A magnet rotor has two core packs, each 27.5 long. Each has fifty-four like sheets of 0.5 mm electrical steel; you design the fifty-fifth, which closes the pack. The packs meet at these last sheets, one pack turned over, and must not lock to each other.

Datum: shaft axis, keyway middle at 0°, angles counterclockwise seen from the free face.

- Shaft: 25.03 h6, pressed in; keyway 6 wide, 1.3 deep.
- The sheet below has four pegs, 1.52 across and 0.3 high, at R17 and 45°, 135°, 225°, 315°.
- Ten magnets with backs at R21 span 32° each, centred at −1.5° and every 36° on. They are 2.6 thick at their edges and need spacing while the glue cures.

The rotor turns at up to 5,000 rpm and gives 14.3 N m. Quantity: 40,000 a year.

The sheet finishes a pack, so it must accept pegs below and offer none above. It is stamped from the same 0.5 mm M400-50A, which brings the pack to 27.5 mm and keeps the flux path unbroken.

Four 1.5 mm holes go right through. The 1.52 mm pegs press into them and end 0.2 mm below the free face, so the two packs part cleanly.

The disc is 42 mm across, to seat the magnets. Between them stand ten ribs, 1.3 mm wide and 0.7 mm high. The gap at the magnets' backs is 4° at R21, or 1.47 mm, so the ribs space them with a little play.

The 25 mm bore is a press fit. A tab 5.8 mm wide and 1.1 mm high enters the keyway with 0.2 mm of side play and sets the angle. With the ribs 1.5° off symmetry, turning one pack over offsets its magnet row by 3°.

The part in CadQuery (millimetres):

```python
"""Rotor end lamination."""

import cadquery as cq

LAMINATION_T = 0.5
SLOT_CORNER = 0.3
PEG_D = 1.5  # half-sheared pegs lock each sheet to the next in the die; the same punches strike every sheet of a pack, and pierce its last
POLES, ROW_OFFSET = 10, 3
CORE_D, CORE_BORE = 42, 25
CORE_RIB_W, CORE_RIB_H = 1.3, 0.7
CORE_KEY_DEPTH, CORE_KEY_PLAY = 1.3, 0.2  # a tab of each lamination lies in a keyway of the shaft
CORE_PEG_R = 17
KEY_W = 6


def rounded_plate(length, width):
    return (
        cq.Workplane("XY")
        .box(length, width, LAMINATION_T, centered=(True, True, False))
        .edges("|Z")
        .fillet(SLOT_CORNER)
    )


def rotor_core():
    """The poles lie half the rows' offset beside the tab; the second pack is turned over."""
    rib = rounded_plate(2 * CORE_RIB_H, CORE_RIB_W).val()
    ribs = (  # ribs that space the magnets
        cq.Workplane("XY")
        .polarArray(CORE_D / 2, 180 / POLES - ROW_OFFSET / 2, 360, POLES)
        .eachpoint(lambda loc: rib.moved(loc))
    )
    return cq.Workplane("XY").circle(CORE_D / 2).extrude(LAMINATION_T).union(ribs)


def rotor_bore():
    tab = rounded_plate(2 * (CORE_KEY_DEPTH - CORE_KEY_PLAY), KEY_W - CORE_KEY_PLAY)
    return (
        cq.Workplane("XY")
        .circle(CORE_BORE / 2)
        .extrude(LAMINATION_T)
        .cut(tab.translate((CORE_BORE / 2, 0, 0)))
    )


pegs = (
    cq.Workplane("XY")
    .polarArray(CORE_PEG_R, 45, 360, 4)
    .circle(PEG_D / 2)
    .extrude(LAMINATION_T)
)

result = rotor_core().cut(rotor_bore()).cut(pegs)
```
